- A soft cover that seals a push switch in the end of a metal cap and passes on the thumb's push.
- Datum: floor of the cap's recess; heights are outward.
- Recess: 16.6 mm across, mouth at 4.1 mm with a 0.3 mm chamfer. A groove of 17.6 mm diameter runs from 0 to 0.9 mm.
- A rigid tube, 13.1 mm across and open 5 mm at its top, is pressed in from behind up to 3.4 mm. It can spread and lock whatever sits in the groove.
- Switch plunger: 3 mm across, tip at 4.4 mm, moves in by 2 mm.
- A 0.8 mm wrist cord enters by a 1.5 mm hole in the recess wall, centred at 2.0 mm. It must leave at the mouth without being pinched.
- Thumb force up to 50 N; wet hands; splashes.
- 100,000 a year.

The cover must flex, seal and spring into a groove, so it is one TPE moulding.

The bead is 17.6 mm across and 0.7 mm thick, with a 12.4 mm bore. It squeezes past the 16.6 mm recess and springs out into the groove. The 13.1 mm tube then squeezes its 2.6 mm section by about 13%, which seals and locks it.

The dome is 1 mm thick and rises 3.3 mm above the cap. A 3 mm stem reaches down to 4.1 mm, 0.3 mm past the plunger's tip, so there is no lost motion. After the 2 mm stroke the dome's centre is still 1.3 mm above the tube. Under a harder push it lands there, and the tube takes the rest. Raised dots, 0.3 mm high, give a wet thumb some grip.

For the cord, a flute 2 mm wide leaves 1.0 mm to the recess wall. Its sloped ends turn the cord toward the mouth. It keeps 0.7 mm of rubber and starts 0.45 mm above the groove, clear of the seal.

The part in FreeCAD (millimetres):

```python
"""Button boot. Stands on its bead, dome up. The flute's first slope turns the strap's cord toward the cap's mouth, and its second leads it out under the dome."""

import math
import FreeCAD as App
import Part
from FreeCAD import Vector

edge = 0.3
thread_len = 4.2
relief_w = 1.5
pilot_len = 2.8
stud_len = relief_w + thread_len
spigot_len = pilot_len + stud_len
switch_seat_depth = 5.6
cap_d = 20.4
cap_ring = 4.8
cap_len = cap_ring + spigot_len
strap_d, strap_at, recess_d = 1.5, 2.1, 16.6  # a wrist strap's thin cord goes in at the side, and out through the boot's flute, inside the rim
recess_depth = 4.1
boot_d, boot_side, boot_top, boot_round = 16.4, 1.2, 3.3, 1
dot_d, dot_h, dot_pitch, dot_field = 0.7, 0.3, 1.1, 7.6
bead_d, bead_t, bead_bore = 17.6, 0.7, 12.4  # springs freely into its groove; the holder then squeezes it outward by 13%
dome_t, stem_d, stem_preload = 1, 3, 0.3
cord_gap, flute_w, flute_round, flute_turn = 1, 2, 0.5, 50  # the cord's way between cap and boot, set in line with the strap hole
flute_floor_d = recess_d - 2 * cord_gap
switch_h = 5.5
plunger_h = 2.5
holder_d = 13.2
switch_board_at = cap_len - switch_seat_depth
plunger_at = switch_board_at - switch_h - plunger_h

side, top, stem_end = recess_depth + boot_side, recess_depth + boot_top, recess_depth - plunger_at - stem_preload
dome_r = ((boot_d / 2) ** 2 + (top - side) ** 2) / (2 * (top - side))
dome = lambda r, depth=0: top - dome_r + math.sqrt((dome_r - depth) ** 2 - r ** 2)
floor_start = recess_depth - strap_at - strap_d / 2 + cord_gap
floor_end = recess_depth - edge + cord_gap * math.tan(math.radians(45 / 2))
rise = (cap_d - flute_floor_d) / 2
inner_mid = (stem_d + holder_d) / 4


def rim(shape, d, z):
    """The full circle of diameter d at height z."""
    start = Vector(d / 2, 0, z)
    return [e for e in shape.Edges if len(e.Vertexes) == 1 and e.Vertexes[0].Point.isEqual(start, 1e-4)]


outside = Part.makePolygon([
    Vector(holder_d / 2, 0, dome(holder_d / 2, dome_t)),
    Vector(holder_d / 2, 0, 3 * bead_t),
    Vector(bead_bore / 2, 0, 1.5 * bead_t),
    Vector(bead_bore / 2, 0, 0),
    Vector(bead_d / 2, 0, 0),
    Vector(bead_d / 2, 0, bead_t),
    Vector(boot_d / 2, 0, bead_t),
    Vector(boot_d / 2, 0, side),
])
dome_outer = Part.Arc(
    Vector(boot_d / 2, 0, side),
    Vector(boot_d / 4, 0, dome(boot_d / 4)),
    Vector(0, 0, top),
).toShape()
stem = Part.makePolygon([
    Vector(0, 0, top),
    Vector(0, 0, stem_end),
    Vector(stem_d / 2, 0, stem_end),
    Vector(stem_d / 2, 0, dome(stem_d / 2, dome_t)),
])
dome_inner = Part.Arc(
    Vector(stem_d / 2, 0, dome(stem_d / 2, dome_t)),
    Vector(inner_mid, 0, dome(inner_mid, dome_t)),
    Vector(holder_d / 2, 0, dome(holder_d / 2, dome_t)),
).toShape()
profile = Part.Wire(outside.Edges + [dome_outer] + stem.Edges + [dome_inner])
boot = Part.Face(profile).revolve(Vector(0, 0, 0), Vector(0, 0, 1), 360)
boot = boot.makeFillet(boot_round, rim(boot, boot_d, side))
boot = boot.makeFillet(edge, rim(boot, bead_d, bead_t))

flute = Part.Face(Part.makePolygon([
    Vector(cap_d / 2, -flute_w / 2, floor_start - rise),
    Vector(flute_floor_d / 2, -flute_w / 2, floor_start),
    Vector(flute_floor_d / 2, -flute_w / 2, floor_end),
    Vector(cap_d / 2, -flute_w / 2, floor_end + rise),
    Vector(cap_d / 2, -flute_w / 2, floor_start - rise),
])).extrude(Vector(0, flute_w, 0))
bends = [
    e for e in flute.Edges
    if abs(e.CenterOfMass.y) < 1e-4 and abs(e.CenterOfMass.x - flute_floor_d / 2) < 1e-4
]
flute = flute.makeFillet(cord_gap, bends)
floor_sides = [
    e for e in flute.Edges
    if abs(abs(e.CenterOfMass.y) - flute_w / 2) < 1e-4 and e.CenterOfMass.x < cap_d / 2 - 1e-4
]
flute = flute.makeFillet(flute_round, floor_sides)
boot = boot.cut(flute.rotated(Vector(0, 0, 0), Vector(0, 0, 1), flute_turn))

count = int(dot_field / dot_pitch)
steps = [i * dot_pitch for i in range(-count, count + 1)]
spots = [
    Vector(x, y, dome(math.hypot(x, y)) + dot_h - dot_d / 2)
    for x in steps
    for y in steps
    if math.hypot(x, y) < dot_field
]
dot = Part.makeSphere(dot_d / 2).rotated(Vector(0, 0, 0), Vector(0, 0, 1), 20)
dots = [dot.translated(spot) for spot in spots]

result = boot.multiFuse(dots)
Part.show(result)
```
